- A driverless pallet truck needs its front corner and flank closed on one side, against knocks at up to 1.2 m/s and against feet.
- Datum: the nose's centre line on the floor; x outward, y rearward, z up.
- In front it meets a removable plate that ends at x 249, and lies on a cross rail whose face is at y 10 and which ends at x 266.
- A deck plate, z 198 to 210, joins its inner face. The deck's edge runs at x 380, and cuts the corner from (286, 11) to (380, 127).
- A caster wheel inside sweeps out to x 371, round y 365.
- A bumper block is screwed on outside with two M6 at y 269 and 283, z 50.
- Behind, a lifting frame comes as far forward as y 344.
- Floor lips reach 5 mm.
- 150 a year.

The skirt is a bumper first, so it is one piece of 10 mm S235, with no seam at the corner. Laser cutting and two press-brake bends make it; 150 a year wouldn't pay for a press tool. The front edge lies only 38 mm from the middle of its bend, and would drop into a die for 10 mm plate, which opens 80 mm or more. So the blank is cut 40 mm longer there, and trimmed to x 250.5 after bending.

The bends turn 51° and 39° at an inside radius of 40 mm. Four times the thickness bends without cracking, and leaves no sharp corner to catch a leg. The inner face at x 380 stays about 19 mm clear of the caster's sweep, which is widest behind the skirt's end.

It starts at x 250.5, which leaves 1.5 mm to the removable plate and 15.5 mm of lap on the rail for welding. The lower edge is 35 mm above the floor, clear of lips. The top is level with the deck at 210, and rises to 260 at the rear. It ends at y 320, 24 mm short of the lifting frame. Two 6.6 mm holes take the bumper's screws. No other screw or cable passes through the skirt, so a third hole would take nothing, and there is none. The model is of the trimmed skirt, and lacks the blank's extra 40 mm at the front.

The model, in CadQuery:

```python
"""Near skirt."""

import math
import cadquery as cq

CLEAR = {3: 3.4, 4: 4.5, 5: 5.5, 6: 6.6, 8: 9, 10: 11, 12: 13.5, 16: 17.5}
SKIRT_T, SKIRT_HALF, SKIRT_BOTTOM, SKIRT_TOP, SKIRT_REAR, SKIRT_HORN = 10, 390, 35, 210, 320, 260
SKIRT_CORNER_X, SKIRT_CORNER_Y, SKIRT_R = 292, 122, 40
PLATE_HALF = 250
GUARD_Z = (32, 68)
GUARD_MID = sum(GUARD_Z) / 2
GUARD_SCREWS = [(y, GUARD_MID) for y in (269, 283)]

# The bent sheet: outer corners, and inner corners one thickness to the left
turn = math.atan2(SKIRT_CORNER_Y, SKIRT_HALF - SKIRT_CORNER_X)
outer = [(SKIRT_CORNER_X, 0), (SKIRT_HALF, SKIRT_CORNER_Y)]
inner = [
    (SKIRT_CORNER_X - SKIRT_T * math.tan(turn / 2), SKIRT_T),
    (SKIRT_HALF - SKIRT_T, SKIRT_CORNER_Y + SKIRT_T * math.tan((math.pi / 2 - turn) / 2)),
]
skirt = (
    cq.Workplane("XY", origin=(0, 0, SKIRT_BOTTOM))
    .polyline([
        (PLATE_HALF + 0.5, 0),
        *outer,
        (SKIRT_HALF, SKIRT_REAR + 5),
        (SKIRT_HALF - SKIRT_T, SKIRT_REAR + 5),
        *reversed(inner),
        (PLATE_HALF + 0.5, SKIRT_T),
    ])
    .close()
    .extrude(SKIRT_HORN)
)
for corners, radius in ((outer, SKIRT_R + SKIRT_T), (inner, SKIRT_R)):
    for x, y in corners:
        middle = (x, y, SKIRT_BOTTOM + SKIRT_HORN / 2)
        skirt = skirt.edges("|Z").edges(cq.selectors.NearestToPointSelector(middle)).fillet(radius)

# The side profile, with its rounded corners
profile = (
    cq.Workplane("YZ")
    .polyline([
        (-5, SKIRT_BOTTOM),
        (SKIRT_REAR, SKIRT_BOTTOM),
        (SKIRT_REAR, SKIRT_HORN),
        (288, SKIRT_HORN),
        (142, SKIRT_TOP),
        (-5, SKIRT_TOP),
    ])
    .close()
    .extrude(500, both=True)
)
for y, z, radius in ((SKIRT_REAR, SKIRT_BOTTOM, 20), (SKIRT_REAR, SKIRT_HORN, 15), (288, SKIRT_HORN, 60)):
    profile = profile.edges("|X").edges(cq.selectors.NearestToPointSelector((0, y, z))).fillet(radius)
skirt = skirt.intersect(profile)

# Guard screw holes
screws = cq.Workplane("YZ").pushPoints(GUARD_SCREWS).circle(CLEAR[6] / 2).extrude(500)
result = skirt.cut(screws)
```
